- Keeps a valve stem's collar inside the disc holder, lifts the holder, and serves as the valve's open stop.
- Datum: the holder's top face; up positive.
- Holder: 1 3/8-16 female thread from −18 mm to the datum, in a boss with flats 46 mm apart. Lips on the boss will be staked against this part.
- Stem: 32 mm collar, top at −16 mm when pressed down. Above it a 25.4 mm journal. The stem's thread, also 25.4 mm, must pass through during assembly.
- End play: 0.25 to 0.5 mm, so that the holder swivels.
- Bonnet: its foot, a ring 36 mm outside, is at +50.3 mm with the valve shut. Contact must come after 42.3 mm of lift.
- Load: 9.7 kN if the wheel is forced at the open stop; hot water.
- 3,000 a year.

Spanner flats and a threaded shank on one axis point to hexagon bar: brass C360, 41.3 mm across flats, turned from both ends.

The head is 50.3 − 42.3 = 8 mm high and seats on the holder's top face. That shoulder fixes the end play by length alone: the shank is 15.6 mm long, so it stops 0.4 mm above the collar and nobody has to adjust it.

The 25.8 mm bore passes the stem's thread and then runs on the journal with 0.2 mm all round. Between bore and collar edge about 280 mm² remain, so a forced open stop gives 9,700 / 280 = 35 MPa.

Under the head, a neck of 32.4 mm diameter and 3 mm length lets the threading tool run out, so the head can seat fully. The flats give the staked lips something to lock against.

The part in FreeCAD (millimetres):

```python
"""Lock nut."""

import math

import FreeCAD as App
import Part
from FreeCAD import Vector

INCH = 25.4
SOCKET_D = 1.375 * INCH
LEAD_IN = 1.5
HOLDER_TOP_Z = 49
NUT_CHAMFER = 1.5
LOCK_AF, LOCK_HEAD, LOCK_BORE, LOCK_NECK_D, LOCK_NECK, END_PLAY = 1.625 * INCH, 8, 25.8, 32.4, 3, 0.4
STEM_COLLAR_Z = 33
LOCK_SHANK = HOLDER_TOP_Z - STEM_COLLAR_Z - END_PLAY


def corners(across_flats, sides=6):
    return across_flats / math.cos(math.pi / sides)


def turned(*points):
    """A round piece, through (diameter, height) corners and back along the axis."""
    half = [(0, points[0][1]), *[(d / 2, z) for d, z in points], (0, points[-1][1])]
    outline = Part.makePolygon([Vector(x, 0, z) for x, z in half + half[:1]])
    return Part.Face(outline).revolve(Vector(0, 0, 0), Vector(0, 0, 1), 360)


def chamfered(across_flats, high, chamfer_high):
    """The turned outline that takes the corners off both ends of a hexagon."""
    face, over = across_flats - 1, corners(across_flats) + 0.2
    return [(face, 0), (over, chamfer_high), (over, high - chamfer_high), (face, high)]


def hexagon(across_flats, high, chamfer_high):
    radius = corners(across_flats) / 2
    points = [
        Vector(radius * math.cos(i * math.pi / 3), radius * math.sin(i * math.pi / 3), 0)
        for i in range(6)
    ]
    prism = Part.Face(Part.makePolygon(points + points[:1])).extrude(Vector(0, 0, high))
    return prism.common(turned(*chamfered(across_flats, high, chamfer_high)))


LOCK_FOOT = [(SOCKET_D - 2 * LEAD_IN, -LOCK_SHANK), (SOCKET_D, LEAD_IN - LOCK_SHANK)]

nut = hexagon(LOCK_AF, LOCK_HEAD, NUT_CHAMFER).fuse(
    turned(*LOCK_FOOT, (SOCKET_D, -LOCK_NECK), (LOCK_NECK_D, -LOCK_NECK), (LOCK_NECK_D, 0))
)
bore = Part.makeCylinder(LOCK_BORE / 2, LOCK_SHANK + LOCK_HEAD + 2, Vector(0, 0, -LOCK_SHANK - 1))
nut = nut.cut(bore).removeSplitter()

result = nut
Part.show(result)
```
